The radar of a single satellite, some 400 kg with its mounting, hangs on a deck whose rear plate this is; launch brings 6 g lengthwise and 2 g across. A frame of beams 100 deep and 40 wide, 1,500 by 1,940 outside, is bonded to its front. From the plate's centre, twelve strut ends with M10 threads meet its rear at x ±575, z ±380, ±450 and ±860. Angle cleats are screwed on from behind with M6 at x ±100, ±240 and ±380 on z 899 and −913, and at x ±473 on z 0 and ±140. Cables of the radar pass in a 50 mm way at (0, 620).

At 6 g the radar pushes with about 24 kN, or 2 kN a strut, and each strut lands on the open plate, not on a beam. That asks for a thick plate locally, and 10 mm also gives the cleats' M6 threads 1.7 diameters of grip without inserts.

The outline follows the frame, 1,500 by 1,940, so the beams are bonded over their full width. The 100 mm deep beams then stiffen the plate round its whole edge.

Strut holes are 11 mm clearance, with the M10 heads on the front, inside the deck, because the struts hold the threads. The eighteen cleat holes are tapped, since their screws come from behind.

One piece of 6061 is cut by laser, and the small holes are drilled and tapped in a jig. It weighs about 79 kg, the price of plain plate.

CAD program (build123d, mm):

```python
"""Radar deck back. The plate is drawn flat, with the centre of its rear face at the origin: its y is the brief's z, and its z points to the front."""

import math
from collections import namedtuple
from build123d import *

UP, DOWN, AFT, FORE, RIGHT, LEFT = (0, 0, 1), (0, 0, -1), (0, 1, 0), (0, -1, 0), (1, 0, 0), (-1, 0, 0)
SIDES = (-1, 1)
CLEARANCE = {3: 3.4, 4: 4.5, 5: 5.5, 6: 6.6, 8: 9, 10: 11}
PITCH = {3: 0.5, 4: 0.7, 5: 0.8, 6: 1, 8: 1.25, 10: 1.5}
CABLE_WAY = 50
BUS_L = 1250
DECK = 15
BAY_HALF = 500
BAY_TOP = 926
BAY_BOTTOM = -940
CLEAT = (40, 6)
CLEAT_X = 240
CLEAT_BOLT = 27
STRUT_AFT_X, STRUT_FRONT_X = 805, 575
EDGE_STRUT_ZS, CROSS_STRUT_ZS = [(-860, -860), (860, 860)], [(-790, -450), (-40, -380), (40, 380), (790, 450)]
RADAR_DECK_Y, RADAR_DECK_W, RADAR_DECK_H, RADAR_SKIN, BEAM = -2330, 750, 970, 10, (100, 40, 6)
RADAR_Y = RADAR_DECK_Y - BEAM[0] - 2 * RADAR_SKIN


def seat(x, y, z, normal=UP, x_dir=None):
    """A place on a face, with its z out of that face."""
    return Location(Plane((x, y, z), x_dir or (AFT if normal in (RIGHT, LEFT) else RIGHT), normal))


def grid(xs, ys, zs, normal=UP):
    return [seat(x, y, z, normal) for x in xs for y in ys for z in zs]


def both(size):
    return -size, size


AFT_CLEATS, FORE_CLEATS = ([Location(Plane((x, y, z), way, Vector(way).cross(Vector(inward)))) for z, inward in ((BAY_TOP, DOWN), (BAY_BOTTOM, UP)) for x in both(CLEAT_X)] for y, way in ((-BUS_L, FORE), (RADAR_DECK_Y, AFT)))
WALL_CLEATS = [Location(Plane((side * BAY_HALF, RADAR_DECK_Y, 0), AFT, Vector(AFT).cross(Vector(inward)))) for side, inward in zip(SIDES, (RIGHT, LEFT))]  # tie the bay walls' forward edges to the radar deck
RADAR_AFT_SKIN = seat(0, RADAR_DECK_Y, 0, FORE)
RADAR_WAY = (0, 620)


class Strut(namedtuple("Strut", "start end start_face end_face")):
    """A tube between two points on two faces; its ends are mitred to lie on them. It runs along its own z and leans in its own xz plane."""

    def length(self):
        return (Vector(self.end) - Vector(self.start)).length

    def frame(self):
        along, face = (Vector(self.end) - Vector(self.start)).normalized(), Vector(self.start_face)
        return Location(Plane(self.start, face - along * face.dot(along), along))

    def mitres(self):
        plane = Plane(self.frame())
        return [math.degrees(math.atan(-Vector(face).dot(plane.x_dir) / Vector(face).dot(plane.z_dir))) for face in (self.start_face, self.end_face)]

    def plugs(self):
        return [self.frame(), Strut(self.end, self.start, self.end_face, self.start_face).frame()]

    def bolts(self, start_grip, end_grip):
        return [Location(Plane(Vector(at) - Vector(face) * grip, z_dir=-Vector(face))) for at, face, grip in ((self.start, self.start_face, start_grip), (self.end, self.end_face, end_grip))]


EDGE_STRUTS, CROSS_STRUTS = ([Strut((side * STRUT_AFT_X, -BUS_L, a), (side * STRUT_FRONT_X, RADAR_DECK_Y, b), FORE, AFT) for side in SIDES for a, b in zs] for zs in (EDGE_STRUT_ZS, CROSS_STRUT_ZS))


class Row(namedtuple("Row", "d length grip seats reach", defaults=[0])):
    """Socket screws of one size: thread, length, clamped thickness, the places of their heads, and the holes' depth if they go right through."""

    def on(self, *places):
        return self._replace(seats=[place * spot for place in places for spot in self.seats])

    def depth(self):
        return self.reach or self.length + 2 * PITCH[self.d]


CLEAT_ZS = (-140, 0, 140)
CLEAT_SCREWS = Row(6, 16, CLEAT[1], grid([CLEAT[1]], [CLEAT_BOLT], CLEAT_ZS, RIGHT))
STRUT_SCREWS = [Row(10, length, grip, [strut.bolts(DECK, RADAR_SKIN)[k] for strut in EDGE_STRUTS + CROSS_STRUTS]) for k, (length, grip) in enumerate(((35, DECK), (30, RADAR_SKIN)))]
Way = namedtuple("Way", "d wall seats")
RADAR_DECK_WAYS = [Way(CABLE_WAY, RADAR_SKIN, [seat(RADAR_WAY[0], y, RADAR_WAY[1], way)]) for y, way in ((RADAR_DECK_Y, AFT), (RADAR_Y, FORE))]


def hole(d, depth, *seats):
    with Locations(*seats):
        Cylinder(d / 2, depth, align=(Align.CENTER, Align.CENTER, Align.MAX), mode=Mode.SUBTRACT)


def drill(*rows, at=Location()):
    """The holes of these screws in the piece that stands at `at`: clearance through what is clamped, then the thread."""
    for row in rows:
        seats = row.on(at.inverse()).seats
        hole(CLEARANCE[row.d], row.grip, *seats)
        hole(row.d, row.depth(), *seats)


def pierce(*ways, at=Location()):
    for way in ways:
        hole(way.d, way.wall, *[at.inverse() * spot for spot in way.seats])


def radar_deck_plan():
    with BuildSketch() as plan:
        Rectangle(2 * RADAR_DECK_W, 2 * RADAR_DECK_H)
    return plan.sketch


with BuildPart() as plate:
    extrude(radar_deck_plan(), RADAR_SKIN)
    drill(STRUT_SCREWS[1], CLEAT_SCREWS.on(*FORE_CLEATS, *WALL_CLEATS), at=RADAR_AFT_SKIN)
    pierce(RADAR_DECK_WAYS[0], at=RADAR_AFT_SKIN)

result = plate.part
```
